A lock on a server cabinet door reads cards through this cover, which also finishes the lock's top end. Origin: spindle axis at the door's face; Y up, Z outwards.

- Sits on the case's shoulder at Z 25.2, which bends over the top at a radius of 7.75 mm about Y 116.7, Z 17.45, then runs to the door leaning 3°.
- Continues a raised panel below it: top face Z 28.45, 38.6 mm wide at the shoulder, ending at Y 29.6.
- Reader: 28 × 60 mm, centred at Y 77, front at Z 22. No metal in front of it.
- The case is open behind the cover for 30 mm of width from Y 37 up, except a bridge from Y 99 to 107.
- Held from behind by 2.9 mm tapping screws at X ±10.5, Y 43 and 113. They pass a circuit board with its front at Z 6 and end at Z 12.1.
- Lets out a light bar 27.2 × 2.2 mm at Y 123.
- 20,000 a year, indoors.

Nothing metallic may stand before the antenna and the face is handled daily, so this is a PC-ABS moulding. It carries on the panel's section at the same height, with sides sloping at 33°, then turns over the top at an 11 mm outer radius and runs down to the door. A groove, 1.8 mm wide at its floor, parts it from the panel below.

Full section over the shoulder would be 3.25 mm thick. I hollow the back to 2.2 mm across the middle, which evens the wall and leaves less plastic in front of the reader.

The screws come from behind, so four bosses, 6.4 mm across at the root, reach back to the board at Z 6. With the screws ending at Z 12.1, each reaches 6.1 mm into its boss, point included, and the bosses clamp the board as well. The slot for the light bar has 0.1 mm of play all round and narrows towards the front, so the bar enters from behind.

The model, in FreeCAD:

```python
"""Reader cover."""

from math import cos, radians, sin, tan

import FreeCAD as App
import Part
from FreeCAD import Vector

WALL = 2.2
LENGTH = 274.64
HEIGHT = 28.45
SHOULDER = 25.2
FOOT = -146
TOP, TOP_R, TOP_DRAFT = FOOT + LENGTH, 11, 3
BEND_Z = HEIGHT - TOP_R
BEND_Y = TOP - BEND_Z * tan(radians(TOP_DRAFT)) - TOP_R / cos(radians(TOP_DRAFT))
PANEL_HALF = 19.3
PANEL_R = 6.5
PANEL_SLOPE = 33
COVER_LOW = 31.4
LIGHT_W, LIGHT_T, LIGHT_Y = 27.2, 2.2, 123
WINDOW_HALF = 15
WINDOW_LOW = 37
COVER_SCREWS = [(x, y) for y in (43, 113) for x in (-10.5, 10.5)]
BOSS_D = 6.4
PILOT_D = 2.4
BOARD_Z = 4.4
BOARD_T = 1.6
BOARD_TOP = BOARD_Z + BOARD_T
UP = Vector(0, 0, 1)


def joined(arcs):
    """A closed wire of arcs with straight lines between them."""
    edges = []
    for arc, following in zip(arcs, arcs[1:] + arcs[:1]):
        line = Part.makeLine(arc.Vertexes[-1].Point, following.Vertexes[0].Point)
        edges += [arc, line]
    return Part.Wire(edges)


def outline(half, low, high, r, z):
    """A rectangle on the centre line, with rounded corners."""
    x = half - r
    corners = [(x, low + r, 270), (x, high - r, 0), (-x, high - r, 90), (-x, low + r, 180)]
    return joined(
        [Part.makeCircle(r, Vector(cx, cy, z), UP, a, a + 90) for cx, cy, a in corners]
    )


def tapered(half, low, high, r, top, slope):
    """A rounded block from the shoulder up, with sloping sides."""
    inset = (top - SHOULDER) * tan(radians(slope))
    return Part.makeLoft(
        [
            outline(half, low, high, r, SHOULDER),
            outline(half - inset, low + inset, high - inset, r - inset, top),
        ],
        True,
        True,
    )


def panel(low, high):
    """A raised panel with sloping sides and rounded edges."""
    block = tapered(PANEL_HALF, low, high, PANEL_R, HEIGHT, PANEL_SLOPE)
    rim = [e for e in block.Edges if e.BoundBox.ZMin > HEIGHT - 0.01]
    return block.makeFillet(1.2, rim)


def pilot_holes(places, end):
    depth = end - BOARD_Z
    r = PILOT_D / 2
    return [
        Part.makeCone(r, r - depth * tan(radians(0.5)), depth, Vector(x, y, BOARD_Z))
        for x, y in places
    ]


def light_slot(half, play):
    """The light bar's section; it thickens toward the lamps."""
    r = (LIGHT_T + 0.4 + 2 * play) / 2
    x = half + play + 0.2 - r
    inset = (HEIGHT - BOARD_TOP) * tan(radians(0.6))
    sections = [
        joined(
            [
                Part.makeCircle(radius, Vector(x, LIGHT_Y, z), UP, -90, 90),
                Part.makeCircle(radius, Vector(-x, LIGHT_Y, z), UP, 90, 270),
            ]
        )
        for radius, z in ((r, BOARD_TOP), (r - inset, HEIGHT))
    ]
    return Part.makeLoft(sections, True, True)


window = tapered(WINDOW_HALF, WINDOW_LOW, TOP, 2, HEIGHT - WALL, 20)
beyond_bend = Part.makeBox(100, 100, 100, Vector(-50, BEND_Y, -50))
cover = panel(COVER_LOW, TOP).cut(window).cut(beyond_bend)

# The panel's section turns over the bend and runs down the top wall
end = max(cover.Faces, key=lambda f: f.CenterOfMass.y)
over = Vector(0, BEND_Y, BEND_Z), Vector(-1, 0, 0)
bend = end.revolve(*over, 90 - TOP_DRAFT)
down = Vector(0, sin(radians(TOP_DRAFT)), -cos(radians(TOP_DRAFT))) * HEIGHT
top_wall = end.rotated(*over, 90 - TOP_DRAFT).extrude(down)
below = Part.makeBox(100, 200, 50, Vector(-50, 0, -50))
cover = cover.fuse(bend).fuse(top_wall).cut(below).cut(light_slot(LIGHT_W / 2, 0.1))

boss_h = HEIGHT - WALL - BOARD_TOP
bosses = [
    Part.makeCone(
        BOSS_D / 2 - boss_h * tan(radians(0.6)), BOSS_D / 2, boss_h, Vector(x, y, BOARD_TOP)
    )
    for x, y in COVER_SCREWS
]

result = cover.fuse(bosses).cut(pilot_holes(COVER_SCREWS, HEIGHT - WALL)).removeSplitter()
Part.show(result)
```
